A toy robot's thigh is a box of two halves; this is the outer half on the right. Measure from the hip axis in the plane where the halves meet: x forward, y outward, z up.

- Hip pin: steel, 5 mm, comes through the inner half and ends at y = 10. The thigh turns on it by 15 degrees each way.
- A clip on the pin at y = 0, 9 mm across and 0.7 thick, is pushed in from above.
- Knee pin: 3 mm, at z = -29. The shin's face there lies at y = 10.7.
- A bar 8 mm wide swings inside the thigh, centred on y = 0. Its 7.2 mm eyes turn on pins at (x, z) = (-10.5, -4) and (-10.5, -33). Nothing else keeps the upper eye on its pin.
- One 2.3 x 8 screw comes from the inner half at (10, -15.5).
- Two 0.9 mm wires pass from top to bottom.
- Load: 67 N sideways on the foot, 116 mm below the hip.

The foot's sideways pull makes 7.8 N m at the hip, which the two halves take as a pair of forces on the pin. The farther apart they bear, the smaller those forces. So this half's bore is tightest, 5.07 mm, at its blind outer end and widens by half a degree toward the joint. The pin bears at its very tip, about 19 mm from the inner half's bearing: 7,770 / 19 = 410 N. The closed end also hides the steel from the child.

The half is an injection-moulded ABS shell, 1.6 mm thick, with an 8.4 mm boss round the pin. At the knee it ends in a flat block that leaves 0.2 mm to the shin.

A 1.2 mm rib stands 0.2 mm outside the upper eye and follows its swing, which keeps the bar on its pin. Openings at the back let the bar move; slots in the top admit the clip and the wires. A boss with a short spigot takes the screw and locates the halves.

The model, in CadQuery:

```python
"""Thigh outer right. It is drawn for the left side, with y outward, and mirrored at the end: in the result, outward is -y."""

import cadquery as cq
from math import acos, atan2, copysign, cos, hypot, pi, radians, sin, tan

WALL = 1.6
DRAFT = 0.6  # bosses, ribs and bores
SKIN_DRAFT = 2  # shells, at the parting line
PLAY = 0.2
SEAM = 0.05  # each half stands this far off its parting plane
FAR = 60  # a length that passes through any piece
FULLNESS = (3, 3.6)  # of the outer and the inner half
THIGH = (  # about the hip axis
    (-27, -15.3, 20, 12.3, 9.7), (-19, -16, 19.5, 13, 10), (-12, -17, 17, 13, 10), (-4, -16.8, 13.5, 12.7, 10), (3, -12.5, 10.5, 11.7, 9.7),
    (7, -8, 7.5, 9.5, 8.5), (9, -4, 4, 5.5, 5.5))
THIGH_Y = 28.5  # parting of the thigh, and middle of the bar
THIGH_L = 29
HIP_RANGE = 15
PILOT, BOSS_D = 1.8, 5
SPIGOT_D, SPIGOT_L = 4.2, 1
RIB = 1.2
BAR_AT = (-10.5, -4)
BAR_W = 8
BAR_EYE = 7.2
HIP_D, HIP_PIN_L = 5, 77  # one hardened pin carries both thighs, each on two bearings 19 apart
CLIP_D = 9
CLIP_T = 0.7
PIN_D = 3
PIVOT_PLAY = 0.1
HIP_BOSS = 8.4
HIP_TUBE = 7
THIGH_END, THIGH_CHAMFER = -22.5, 15.5
THIGH_SCREW = (10, -15.5)
KNEE_TONGUE = ((-5.5, -18), (14.5, -18), (14.5, -33, 3), (-5.5, -35, 5))
TONGUE_Y = 10.5
WIRE_X = 9  # where the motor leads leave the thigh


def running(steps):
    """The running total of steps, from 0."""
    totals = [0]
    for step in steps:
        totals.append(totals[-1] + step)
    return totals


def span(totals, at):
    """The number of the step in which a running total passes a value."""
    return min(sum(total <= at for total in totals) - 1, len(totals) - 2)


def evened(rows, count):
    """Rows at even steps, on curves that pass through the given ones and never overshoot them."""
    steps = [hypot(b[0] - a[0], max(abs(v - u) for u, v in zip(a[1:], b[1:]))) for a, b in zip(rows, rows[1:])]
    rates = [[(v - u) / h for u, v in zip(a, b)] for a, b, h in zip(rows, rows[1:], steps)]
    slopes = [rates[0], *([2 * p * q / (p + q) if p * q > 0 else 0 for p, q in zip(a, b)] for a, b in zip(rates, rates[1:])), rates[-1]]
    starts, out = running(steps), []
    for i in range(count):
        s = i * starts[-1] / (count - 1)
        k = span(starts, s)
        t, h = (s - starts[k]) / steps[k], steps[k]
        out.append([(1 + 2 * t) * (1 - t) ** 2 * a + t * (1 - t) ** 2 * h * p + t * t * (3 - 2 * t) * b + t * t * (t - 1) * h * q
                    for a, b, p, q in zip(rows[k], rows[k + 1], slopes[k], slopes[k + 1])])
    return out


def arch(along, start, end, height, fullness, lean, tip):
    """Half a section: a superellipse over the parting plane. Its flanks lean in, and its plane tips, for draft."""
    middle, half, power, fine = (start + end) / 2, (end - start) / 2, 2 / fullness, []
    for k in range(201):
        turn = pi * (1 - cos(pi * k / 200)) / 2
        rise = sin(turn) ** power if 0 < k < 200 else 0
        fine.append((middle + (half - lean * abs(height) * rise) * copysign(abs(cos(turn)) ** power, cos(turn)), height * rise))
    run = running([hypot(b[0] - a[0], b[1] - a[1]) for a, b in zip(fine, fine[1:])])
    points = []
    for k in range(11):
        i = span(run, run[-1] * k / 10)
        share = (run[-1] * k / 10 - run[i]) / (run[i + 1] - run[i])
        across, high = (a + (b - a) * share for a, b in zip(fine[i], fine[i + 1]))
        points.append(cq.Vector(across, high, along + tip * abs(high)))
    ways = [cq.Vector(-lean, copysign(1, height) * way, tip * way).normalized() * (run[-1] / 10) for way in (1, -1)]
    return cq.Edge.makeSpline(points, tangents=ways, parameters=list(range(11)), scale=False)


def skin(inset=0.0):
    """The solid inside the skin, set in by inset."""
    rows, sections = evened(THIGH, 2 * len(THIGH)), []
    for k, row in enumerate(rows):
        before, after = rows[max(k - 1, 0)], rows[min(k + 1, len(rows) - 1)]
        growth = [way * (after[i] - before[i]) / (after[0] - before[0]) for i, way in ((1, -1), (2, 1), (3, 1), (4, 1))]
        shift = inset * sin(atan2(sum(growth), 4))
        less = [inset * hypot(1, g) - g * shift for g in growth]
        along, start, end = row[0] + shift, row[1] + less[0], row[2] - less[1]
        lean = tan(radians(SKIN_DRAFT)) * min(hypot(1, growth[0]), 2)
        tip = tan(radians(DRAFT)) * (1 - 2 * k / (len(rows) - 1))
        sections.append([arch(along, start, end, row[3] - less[2], FULLNESS[0], lean, tip),
                         arch(along, start, end, less[3] - row[4], FULLNESS[1], lean, tip)])
    loft = cq.Solid.makeLoft([cq.Wire.assembleEdges(section) for section in sections])
    sides = [face for face in loft.Faces() if face.geomType() != "PLANE"]
    ends = [cq.Face.makeFromWires(cq.Wire.assembleEdges([half, cq.Edge.makeLine(half.endPoint(), half.startPoint())]))
            for half in (*sections[0], *sections[-1])]
    return cq.Workplane(obj=cq.Solid.makeSolid(cq.Shell.makeShell([*sides, *ends])).fix())


def outline(y, corners):
    """A closed outline, square to Y, through corners (x, z) or (x, z, radius)."""
    points, sketch, last = [cq.Vector(*c[:2]) for c in corners], cq.Workplane("XZ", origin=(0, y, 0)), None
    for k, corner in enumerate(corners):
        here, radius = points[k], corner[2] if len(corner) > 2 else 0
        back, on = (points[k - 1] - here).normalized(), (points[(k + 1) % len(points)] - here).normalized()
        half = acos(max(-1, min(1, back.dot(on)))) / 2
        start, end = here + back * (radius / tan(half)), here + on * (radius / tan(half))
        if last is None:
            sketch = sketch.moveTo(start.x, start.y)
        elif (start - last).Length > 1e-6:
            sketch = sketch.lineTo(start.x, start.y)
        if radius:
            middle = here + (back + on).normalized() * (radius / sin(half) - radius)
            sketch = sketch.threePointArc((middle.x, middle.y), (end.x, end.y))
        last = end
    return sketch.close()


def grown(corners, by):
    """The same outline, moved out all round (in, if negative)."""
    points = [cq.Vector(*c[:2]) for c in corners]
    hand, out = copysign(1, sum(a.cross(b).z for a, b in zip(points, points[1:] + points[:1]))), []
    for k, corner in enumerate(corners):
        a, b = (points[k] - points[k - 1]).normalized(), (points[(k + 1) % len(points)] - points[k]).normalized()
        moved = points[k] + (a + b).cross(cq.Vector(0, 0, 1)) * (hand * by / (1 + a.dot(b)))
        radius = max(corner[2] + by * copysign(1, a.cross(b).z * hand), 0.2) if len(corner) > 2 and corner[2] else 0
        out.append((moved.x, moved.y, radius))
    return out


def prism(corners, start, end, draft):
    """An outline drawn out along Y from start to end; it narrows toward the end."""
    top = grown(corners, -abs(end - start) * tan(radians(draft)))
    return cq.Workplane(obj=cq.Solid.makeLoft([outline(start, corners).val(), outline(end, top).val()], True))


def oblong(u0, u1, v0, v1, radius=0.0):
    return [(u0, v0, radius), (u1, v0, radius), (u1, v1, radius), (u0, v1, radius)]


def stroke(a, b, width):
    """The outline of a slot with round ends about a and b."""
    a, b = cq.Vector(*a), cq.Vector(*b)
    on = (b - a).normalized() * (width / 2)
    side = on.cross(cq.Vector(0, 0, 1))
    return [(p.x, p.y, width / 2) for p in (a - on - side, a - on + side, b + on + side, b + on - side)]


def rod(at, d, start, end, draft):
    """A round pin along Y, d across at its start; it narrows toward its end."""
    length = abs(end - start)
    return cq.Workplane(obj=cq.Solid.makeCone(
        d / 2, d / 2 - length * tan(radians(draft)), length,
        cq.Vector(at[0], start, at[1]), cq.Vector(0, copysign(1, end - start), 0)))


BAR_SWEEP = [(BAR_AT[0] * cos(a) - BAR_AT[1] * sin(a), BAR_AT[0] * sin(a) + BAR_AT[1] * cos(a)) for a in (radians(-HIP_RANGE), radians(HIP_RANGE))]
WIRE_WAY, PIVOT_BORE, HIP_BORE = 3.6, PIN_D + PIVOT_PLAY, HIP_D + PIVOT_PLAY
CLIP_ROOM = CLIP_T / 2 + 0.1


def thigh_openings():
    """Where the bar, the wires and the hip pin's clip pass."""
    half, d = BAR_W / 2 + PLAY, BAR_EYE + 1
    x, z = BAR_SWEEP[0]
    mouth = oblong(-25, x + 0.5, BAR_SWEEP[1][1] + 0.6, z + d / 2 + 0.1)
    path = [(*at, 0.01) for at in (BAR_SWEEP[0], (BAR_AT[0] - 0.6, BAR_AT[1] - 0.2), BAR_SWEEP[1])]
    sweep = outline(0, grown(path, d / 2)).extrude(half, both=True).union(outline(0, mouth).extrude(half, both=True))
    knee = outline(0, oblong(-14.2, KNEE_TONGUE[0][0] - 0.3, -30, THIGH_END + 3)).extrude(half, both=True)
    wires = cq.Workplane(origin=(WIRE_X, 0, -40)).circle(WIRE_WAY / 2).extrude(10)
    low = HIP_BOSS / 2 + 0.4
    window = cq.Workplane(origin=(3.75, -1.25, low)).rect(4.5, 4.5).extrude(14 - low).edges("|Z").fillet(1)
    low = HIP_BOSS / 2 + 0.6
    clip = cq.Workplane(origin=(0, 0, low)).rect(CLIP_D + 2 * PLAY, 2 * (CLIP_ROOM + PLAY)).extrude(14 - low)
    return [sweep, knee, wires, window, clip]


def thigh_body(inset=0.0):
    start = -(1 + inset)
    tongue = prism(grown(KNEE_TONGUE, -inset), start, TONGUE_Y - inset, 1)
    upper = prism(grown([(-30, THIGH_END), (THIGH_CHAMFER, THIGH_END), (30, THIGH_END + 30 - THIGH_CHAMFER), (30, 20), (-30, 20)], -inset), start, 20, 1)
    body = skin(inset).intersect(upper).union(tongue)
    if inset:
        body = body.union(prism(oblong(-3.5, 12.5, -24, -15), start, 5, 1))
    return body


def make_thigh_outer_left():
    post = rod(THIGH_SCREW, BOSS_D, 0, 40, -DRAFT).cut(rod(THIGH_SCREW, PILOT, 0, 40, 0.5))
    cavity = (
        thigh_body(WALL)
        .cut(prism(oblong(-7, HIP_TUBE / 2, -THIGH_L - 7, HIP_TUBE / 2 - THIGH_L, 3.4), 0, 20, -DRAFT))
        .cut(post)
        .cut(rod((0, 0), HIP_BOSS, CLIP_ROOM, 20, -DRAFT))
        .cut(prism(stroke(*BAR_SWEEP, RIB), BAR_W / 2, 20, -0.5))  # a rib keeps the bar on its pin
    )
    half = (
        thigh_body()
        .union(rod((0, 0), 10.3, 9.8, 13.3, 6))
        .cut(cq.Workplane("XZ", origin=(0, 13, 0)).circle(7 / 2).circle(5.6 / 2).extrude(-1))
        .cut(cq.Workplane("XZ", origin=(0, SEAM, 0)).rect(200, 200).extrude(FAR))
        .cut(cavity)
    )
    for opening in thigh_openings():
        half = half.cut(opening)
    half = half.cut(rod((0, -THIGH_L), PIVOT_BORE, TONGUE_Y + 0.5, -1, -DRAFT))

    # the tip of the boss, which enters the well of the other half
    spigot = rod(THIGH_SCREW, SPIGOT_D, SEAM, -(SEAM + SPIGOT_L), 2).cut(rod(THIGH_SCREW, PILOT, SEAM, -2, -1))
    return half.union(spigot).cut(rod((0, 0), HIP_BORE - 0.03, HIP_PIN_L / 2 - THIGH_Y + 1, 0, -0.5))


result = make_thigh_outer_left().mirror("XZ")
```
